A robot's lithium cell lies in a half-round trough, and you are to close the top. A child who gets a wire through the robot's side must not touch the cell, and a caretaker must be able to take it out.

From the cell's middle, x along its axis, z up: the cell is 18.6 mm across and 68 mm long. The trough's rim is at z 0 and its outer radius is 10.9 mm. Its two end walls stand up to the full circle, 68.3 mm apart. Bosses at (0, ±13.6), top at z 0, have pilot holes for 2.2 mm tapping screws, 6.7 mm deep; the screws are 8 mm long.

Three leads, each 1.4 mm thick, leave the cell upward at x 31.5, 29.7 and 27.9. They are fixed to the cell and end in a plug wider than they are.

Yearly need: 20,000.

The leads have a plug on them, so a closed hole would mean threading it through. I cut a slot 2 mm wide, open at the cover's end, and the leads slip in sideways as the cover goes down.

The rest is a half-round ABS moulding with a 1.4 mm wall that continues the trough's outside. It is 68.1 mm long at its foot and drops between the end walls. Its ends lean in by 3.5 degrees, because the mould's halves shut along them; that also makes it easy to lower in.

Inside there is 0.2 mm of play round the cell, except at two narrow saddles that hold it down.

Two lugs, 7 mm wide and 2 mm thick, reach out to the bosses. The 8 mm screws then go 6 mm into the 6.7 mm holes, and the caretaker has only two to undo.

The moulding alone doesn't keep a child's wire off the cell. Between the last lead and the end wall the slot leaves a hole about 2 mm square, and the leaning ends leave a gap of up to 0.9 mm at the crown; a bent wire gets in. So I close both with two patches of self-adhesive fish paper, 0.25 mm thick, 12 mm wide and 34 mm long, one bent over the crown at each end so that it covers the gap and the end wall's edge. At that length they reach the trough's rim on both sides; 30 mm would stop 2 mm above it, where the gap is still 0.25 mm. The one over the slot has three 1.4 mm holes for the leads, each slit round the curve to the patch's edge, so that the slits lie on solid plastic. The caretaker peels both off and sticks on new ones, so a pair goes with every spare cell.

The part in FreeCAD (millimetres):

```python
"""Cell cover. Drops between the holder's end walls; the leads lie in the slot at one end."""

import math

import FreeCAD as App
import Part
from FreeCAD import Vector

SIDES = (1, -1)
SHUT_DRAFT = 3.5  # of faces along which one half of a mould shuts on the other
BOARD_HOLE_D = 2.4
CELL_D = 18.6
CELL_L = 68
CELL_LEAD_D = 1.4
TROUGH_PLAY = 0.2
TROUGH_WALL = 1.4
SADDLE_X = 12
COVER_SCREW_Y = 13.6
COVER_EAR = (7, 2)  # width, thickness
XH = {"pitch": 2.5, "ends": 4.9, "width": 5.75, "height": 7, "mated": 9.8, "hole": 0.95}
CELL_LINK = (XH, 3)


def lying_cylinder(radius, length):
    """A cylinder along x, centred on the origin, with its seam at the bottom."""
    return Part.makeCylinder(radius, length, Vector(length / 2, 0, 0), Vector(-1, 0, 0))


def slot_block(a, b, width, height):
    """An upright block whose round ends are centred on a and b."""
    tip = (b - a).normalize() * (width / 2)
    side = Vector(-tip.y, tip.x, 0)
    outline = Part.Wire([
        Part.LineSegment(a - side, b - side).toShape(),
        Part.Arc(b - side, b + tip, b + side).toShape(),
        Part.LineSegment(b + side, a + side).toShape(),
        Part.Arc(a + side, a - tip, a - side).toShape(),
    ])
    return Part.Face(outline).extrude(Vector(0, 0, height))


TROUGH_BORE = CELL_D / 2 + TROUGH_PLAY
TROUGH_R = TROUGH_BORE + TROUGH_WALL
TROUGH_L = CELL_L + 0.3
COVER_SCREWS = [Vector(0, s * COVER_SCREW_Y, 0) for s in SIDES]
LEAD_XS = [CELL_L / 2 - 2.5 - k * (CELL_LEAD_D + 0.4) for k in range(CELL_LINK[1])]


def cell_bore():
    """The cell's room, which two saddles narrow until they touch it."""
    bore = lying_cylinder(TROUGH_BORE, 2 * CELL_L)
    for s in SIDES:
        corner = Vector(s * SADDLE_X - TROUGH_WALL / 2, -CELL_D, -CELL_D)
        bore = bore.cut(Part.makeBox(TROUGH_WALL, 2 * CELL_D, 2 * CELL_D, corner))
    return bore.fuse(lying_cylinder(CELL_D / 2, CELL_L))


def cover_span():
    """What lies between the cover's leaning ends."""
    x0 = (TROUGH_L - 0.2) / 2
    x1 = x0 - CELL_D * math.tan(math.radians(SHUT_DRAFT))
    profile = Part.makePolygon([
        Vector(-x0, -CELL_D, 0),
        Vector(x0, -CELL_D, 0),
        Vector(x1, -CELL_D, CELL_D),
        Vector(-x1, -CELL_D, CELL_D),
        Vector(-x0, -CELL_D, 0),
    ])
    return Part.Face(profile).extrude(Vector(0, 2 * CELL_D, 0))


width, thick = COVER_EAR
slot = CELL_LEAD_D + 0.6  # fish paper covers what the leads leave open, and the gaps at both ends

cover = lying_cylinder(TROUGH_R, 2 * CELL_L).common(cover_span())

ears = slot_block(COVER_SCREWS[1], COVER_SCREWS[0], width, thick)
for p in COVER_SCREWS:
    ears = ears.cut(Part.makeCylinder(BOARD_HOLE_D / 2, thick, p))
cover = cover.fuse(ears).removeSplitter()

cover = cover.cut(cell_bore())

lead_end = Vector(LEAD_XS[-1], 0, 0)
open_end = Vector(CELL_L - LEAD_XS[-1], 0, 0)
cover = cover.cut(slot_block(lead_end, open_end, slot, CELL_D))

result = cover.removeSplitter()
Part.show(result)
```
